A brush for solar panels tilts on its pole and is locked by hand. This part is the fixed half of the lock; the moving half is cut into the pole's aluminium socket, and will copy its teeth. Datum: the bracket cheek's inner face, on the tilt axis.

- Six 3 mm dowels on a 12 mm circle stand 2 mm out of the cheek.
- An M6 stud passes along the axis and draws the halves together.
- The toothed faces meet 3 mm from the cheek, on a ring from 17 to 26 mm in diameter.
- Steps of 10 degrees or finer.
- Loosened, the socket moves away by only 2 mm and must then turn freely.
- The lock holds 29 N m, outdoors and wet, with grit about.
- 200 a year.

Release settles the teeth. With 60-degree flanks, 36 teeth would give the allowed 10-degree steps, but they would be 1.96 mm high at the rim and barely leave mesh in 2 mm. Forty-five teeth give 8-degree steps and are 1.6 mm high, so 0.4 mm stays free. They end in ridges without flats, so the halves find their gaps from any angle.

The ring is turned from 303 bar, which resists rust and grit, and its grooves are cut with a 60-degree chamfer mill. Each groove's floor slopes, because the teeth grow with the radius.

The middle is recessed to a 2.4 mm floor, just more than the dowels' 2 mm, so nothing stands up inside the toothed ring. At 29 N m each dowel carries 806 N, or 134 MPa on 3 x 2 mm of steel. The dowel holes are 3.1 mm, so the ring slips on and is glued.

The model, in FreeCAD:

```python
"""Rosette."""

import math
import FreeCAD as App
import Part
from FreeCAD import Vector

TOWER_W = 45
CHEEK_T = 6
CHEEK_X = TOWER_W / 2 - CHEEK_T
SERRATIONS, SERRATION_ANGLE, SERRATION_D, SERRATION_BORE = 45, 60, 26, 17
SERRATION_X = -13.5
SERRATION_TIP = 0.8
SERRATION_EASE = 0.02
SERRATION_SLOPE = math.tan(math.pi / SERRATIONS / 2) / math.tan(math.radians(SERRATION_ANGLE / 2))
SERRATION_RUN = (SERRATION_BORE / 2 - 1, SERRATION_D / 2 + 0.3)  # radii between which a groove runs
ROSETTE_MID, ROSETTE_FLOOR = CHEEK_X + SERRATION_X, 2.4
DOWEL_D = 3
DOWEL_RING = 12
DOWELS = 6
STUD_HOLE = 6.2
Z = Vector(0, 0, 1)


def outline(points):
    return Part.Face(Part.makePolygon(points + points[:1]))


def turned(profile):
    """Revolves a list of (radius, z) about z."""
    return outline([Vector(r, 0, z) for r, z in profile]).revolve(Vector(0, 0, 0), Z, 360)


DOWEL_HOLES = [(DOWEL_RING / 2 * math.cos(2 * math.pi * k / DOWELS), DOWEL_RING / 2 * math.sin(2 * math.pi * k / DOWELS)) for k in range(DOWELS)]
DOWEL_SLIP = DOWEL_D + 0.1


def serration_root(radius):
    """How far under the teeth's middle plane a groove's root lies."""
    return SERRATION_SLOPE * radius + SERRATION_EASE


def serration_grooves(start_angle):
    """The grooves of one serrated face about z, whose teeth have their middle plane on z = 0."""
    (near, far), deep = SERRATION_RUN, 2
    flank = deep * math.tan(math.radians(SERRATION_ANGLE / 2))
    root = -serration_root(near)
    vee = outline([Vector(near, 0, root), Vector(near, flank, root + deep), Vector(near, -flank, root + deep)])
    groove = vee.extrude(Vector(far - near, 0, serration_root(near) - serration_root(far)))
    return [groove.rotated(Vector(0, 0, 0), Z, start_angle + 360 * k / SERRATIONS) for k in range(SERRATIONS)]


ROSETTE_TOP = ROSETTE_MID + SERRATION_TIP
ROSETTE_PROFILE = [(STUD_HOLE / 2, 0), (SERRATION_D / 2, 0), (SERRATION_D / 2, ROSETTE_TOP), (SERRATION_BORE / 2, ROSETTE_TOP),
                   (SERRATION_BORE / 2, ROSETTE_FLOOR), (STUD_HOLE / 2, ROSETTE_FLOOR)]

rosette = turned(ROSETTE_PROFILE)
rosette = rosette.cut([groove.translated(Vector(0, 0, ROSETTE_MID)) for groove in serration_grooves(0)])
rosette = rosette.cut([Part.makeCylinder(DOWEL_SLIP / 2, ROSETTE_TOP, Vector(u, v, 0)) for u, v in DOWEL_HOLES])

result = rosette.removeSplitter()
Part.show(result)
```
